- Closes the underside of a servo's case and clamps the whole case together. Heights are from the joint with the case above, x from the case's middle.
- Joint outline 40 × 20 mm, R1.5. The case above has a rebate inside its rim, 0.85 mm in from the outline and 1.35 mm high. It stops at the case's corner columns, which begin 15.5 mm lengthwise and 5.5 mm crosswise from the middle, and is left out for 5.9 mm over the grommet.
- Four pan-head screws, 1.7 × 30, heads 3.2 across and 1.4 high, come from below on 35 × 15 mm. The holes for their threads begin 17.7 mm above the joint; the screws must go at least 4.5 mm in.
- A motor, 16 mm across at x = 10.55, reaches 5.8 mm below the joint; its tags reach 7.4 mm below.
- A circuit board, 16.6 mm wide, from x = −18.25 to 2.15, has its underside 1.5 mm above the joint and must be kept from dropping. Ledges in the case above, at x = −12 and 1.1 on both sides, stop it upward.
- A rubber grommet sits in the end at x = −20, its groove 4.9 mm wide at the foot, 4.8 mm below the joint.
- At most 11 mm deep. Dry use, drops in the post. 50,000 a year.

This is a tray that locates, clamps and holds things up. I mould it in glass-filled nylon, 9.7 mm deep, with a 2 mm floor that stays 0.3 mm clear of the motor's tags.

The walls are 1.75 mm thick, so their inner 0.85 mm can rise as tongues, 1.2 mm high, into the case's rebate with 0.05 mm of play a side. Round the motor the wall is hollowed to clear the can.

The screw heads sit in wells 3.4 mm across, with their seats 7.4 mm below the joint. A 30 mm screw then reaches 22.6 mm above the joint, 4.9 mm into its hole. The heads stay inside the underside.

Four ribs stand up to 0.2 mm under the board. The grommet's notch is open at the top and widens by 3° a side, so the grommet slides in from above and the mould pulls straight. The underside rises 0.7 mm toward both ends.

CAD program (FreeCAD, mm):

```python
"""Bottom cover. z = 0 is the flat of its underside; the joint with the case above lies at z = 9.7."""

import math
import FreeCAD as App
import Part
from FreeCAD import Vector

LENGTH, WIDTH, HEIGHT, CORNER = 40, 20, 40.5, 1.5
SEAM_Z, DECK_Z = 9.7, 26.4
DRAFT = 0.5
DECK = 2.5
LIP_INSET = 0.9
LIP_WIDTH = 0.85
SCREW_X, SCREW_Y = 17.5, 7.5
CORNERS = [(i * SCREW_X, j * SCREW_Y) for i in (-1, 1) for j in (-1, 1)]
CLEARANCE_D = 1.9
END_PLAY = 0.2  # of all that is shut in between two mouldings
RIB, INSIDE_ROUND, FLOOR_ROUND = 0.9, 0.5, 0.3
UNDER_DECK = DECK_Z - DECK
SEAM_CHAMFER = 0.2
EASE_LENGTH, EASE_RISE, FOOT_ROUND = 5, 0.7, 0.4  # the underside rises toward both ends
HEAD_SEAT_Z, HEAD_ROOM_D = 2.3, 3.4
BOTTOM_WALL, FLOOR = LIP_INSET + LIP_WIDTH, 2
TONGUE_HEIGHT, SIDE_TONGUE_L, END_TONGUE_L, END_TONGUE_Y = 1.2, 30, 1.8, 4.2
MOTOR_PINION = (0.3, 12, 0.3, 0.02)
WHEEL_1 = (0.3, 51, -0.3, 0.05)
PINION_3, OUTPUT_WHEEL = (0.4, 13, 0.25, 0.04), (0.4, 42, 0, 0)


def centres(pinion, wheel):
    return pinion[0] * ((pinion[1] + wheel[1]) / 2 + pinion[2] + wheel[2])


OUTPUT_X = -10
MIDDLE_X = OUTPUT_X + centres(PINION_3, OUTPUT_WHEEL)
MOTOR_X = MIDDLE_X + centres(MOTOR_PINION, WHEEL_1)
BREAK = 0.1  # half the chamfer on the tongues' tops
MOTOR_D = 16
MOTOR_L = 20
MOTOR_ROOM = 0.2
BOARD_Z = 11.2
LEDGES = (-12, MIDDLE_X)
NOTCH_W = 4.9
NOTCH_Z = 4.9
NOTCH_DRAFT = 3


def lean(height, angle=DRAFT):
    return height * math.tan(math.radians(angle))


def drafted(outline, z0, z1, angle=DRAFT):
    """An outline at level z0, drawn out to z1; it shrinks on the way by the draft angle, or grows if that is negative."""
    return Part.makeLoft([outline(0, z0), outline(lean(abs(z1 - z0), angle), z1)], True, True)


def rounded_wire(corners, z):
    """A closed wire at level z through square (x, y, radius) corners."""
    points = [Vector(x, y, z) for x, y, r in corners]
    arcs = []
    for i, p in enumerate(points):
        r = corners[i][2]
        back = (points[i - 1] - p).normalize()
        ahead = (points[(i + 1) % len(points)] - p).normalize()
        middle = p + (back + ahead) * (r * (1 - math.sqrt(0.5)))
        arcs.append(Part.Arc(p + back * r, middle, p + ahead * r))
    edges = []
    for arc, following in zip(arcs, arcs[1:] + arcs[:1]):
        edges.append(arc.toShape())
        edges.append(Part.makeLine(arc.EndPoint, following.StartPoint))
    return Part.Wire(edges)


def case_outline(inset, z):
    x, y, r = LENGTH / 2 - inset, WIDTH / 2 - inset, max(CORNER - inset, 0.9)
    return rounded_wire([(x, y, r), (-x, y, r), (-x, -y, r), (x, -y, r)], z)


def room_outline(inset, column_d, inside_round, z):
    """The case's outline, set in, less the four corner columns."""
    x, y = LENGTH / 2 - inset, WIDTH / 2 - inset
    column_x, column_y = SCREW_X - column_d / 2, SCREW_Y - column_d / 2
    quarter = [(x, column_y, inside_round), (column_x, column_y, column_d / 2), (column_x, y, inside_round)]
    corners = []
    for i, j in ((1, 1), (-1, 1), (-1, -1), (1, -1)):
        way = 1 if i == j else -1
        corners += [(i * px, j * py, r) for px, py, r in quarter[::way]]
    return rounded_wire(corners, z)


def cored(x, y, d, z0, z1):
    """A core pin, d across at z0, that tapers down toward z1."""
    return Part.makeCone(d / 2 - lean(z0 - z1), d / 2, z0 - z1, Vector(x, y, z1))


def motor_relief(z0, z1):
    """Room round the motor's can, widening from z0 toward z1."""
    r = MOTOR_D / 2 + MOTOR_ROOM
    return Part.makeCone(r, r + lean(z1 - z0), z1 - z0, Vector(MOTOR_X, 0, z0))


def eased_slab():
    """All that lies over the bottom cover's underside."""
    flat, end = LENGTH / 2 - EASE_LENGTH, LENGTH / 2 + EASE_LENGTH
    points = [(-end, 2 * EASE_RISE), (-flat, 0), (flat, 0), (end, 2 * EASE_RISE), (end, HEIGHT), (-end, HEIGHT)]
    section = Part.makePolygon([Vector(x, -WIDTH, z) for x, z in points + points[:1]])
    return Part.Face(section).extrude(Vector(0, 2 * WIDTH, 0))


def bottom_cover_skin():
    skin = drafted(case_outline, SEAM_Z, -1).common(eased_slab())
    # The whole rim of the underside, without the two creases across it
    rim = [e for e in skin.Edges if e.BoundBox.ZMax < 2 * EASE_RISE and (e.Length < WIDTH - 1 or e.Length > WIDTH)]
    skin = skin.makeFillet(FOOT_ROUND, rim)
    return skin.makeChamfer(SEAM_CHAMFER, [e for e in skin.Edges if e.BoundBox.ZMin > SEAM_Z - 0.01])


def grommet_notch():
    """The notch in the bottom cover's end wall."""
    low, high = NOTCH_W / 2, NOTCH_W / 2 + lean(SEAM_Z - NOTCH_Z, NOTCH_DRAFT)
    points = [(-low, NOTCH_Z), (low, NOTCH_Z), (high, SEAM_Z), (-high, SEAM_Z), (-low, NOTCH_Z)]
    section = Part.makePolygon([Vector(-LENGTH / 2 - 1, y, z) for y, z in points])
    return Part.Face(section).extrude(Vector(BOTTOM_WALL + 2, 0, 0))


def bottom_cover_room():
    """All that opens to the top of the bottom cover."""
    column_d = HEAD_ROOM_D + 2 * LIP_WIDTH

    def outline(inset, z):
        return room_outline(BOTTOM_WALL + inset, column_d + 2 * inset, INSIDE_ROUND - inset, z)

    room = drafted(outline, SEAM_Z, FLOOR)
    room = room.makeFillet(FLOOR_ROUND, [e for e in room.Edges if e.BoundBox.ZMax < FLOOR + 0.01])
    room = room.fuse(motor_relief(UNDER_DECK - MOTOR_L - 1, SEAM_Z)).removeSplitter()
    room = room.fuse(grommet_notch()).removeSplitter()
    return room.multiFuse([cored(x, y, CLEARANCE_D + 0.15, SEAM_Z, HEAD_SEAT_Z) for x, y in CORNERS])


def rib(x, y):
    def outline(inset, z):
        h = RIB / 2 - inset
        corners = [(-h, -h), (h, -h), (h, h), (-h, h), (-h, -h)]
        return Part.makePolygon([Vector(x + i, y + j, z) for i, j in corners])

    return drafted(outline, BOARD_Z - END_PLAY, FLOOR, -DRAFT)


def tongue(x, y, length, width):
    return Part.makeBox(length, width, TONGUE_HEIGHT, Vector(x - length / 2, y - width / 2, SEAM_Z))


inset = LIP_INSET + LIP_WIDTH / 2
cover = bottom_cover_skin().cut(bottom_cover_room())

# Tongues that centre the cover in the middle case
tongues = [tongue(0, side * (WIDTH / 2 - inset), SIDE_TONGUE_L, LIP_WIDTH) for side in (-1, 1)]
tongues += [
    tongue(i * (LENGTH / 2 - inset), j * END_TONGUE_Y, LIP_WIDTH, END_TONGUE_L) for i in (-1, 1) for j in (-1, 1)
]
cover = cover.multiFuse(tongues).removeSplitter()
tops = [e for e in cover.Edges if e.BoundBox.ZMin > SEAM_Z + TONGUE_HEIGHT - 0.01]
cover = cover.makeChamfer(2 * BREAK, tops)

# Ribs that shut the board in under the ledges
ribs = [rib(x, side * (WIDTH / 2 - BOTTOM_WALL - 0.2)) for x in LEDGES for side in (-1, 1)]
cover = cover.multiFuse(ribs).removeSplitter()

# Wells for the screw heads
for x, y in CORNERS:
    cover = cover.cut(Part.makeCylinder(HEAD_ROOM_D / 2, HEAD_SEAT_Z, Vector(x, y, 0)))

result = cover.removeSplitter()
Part.show(result)
```
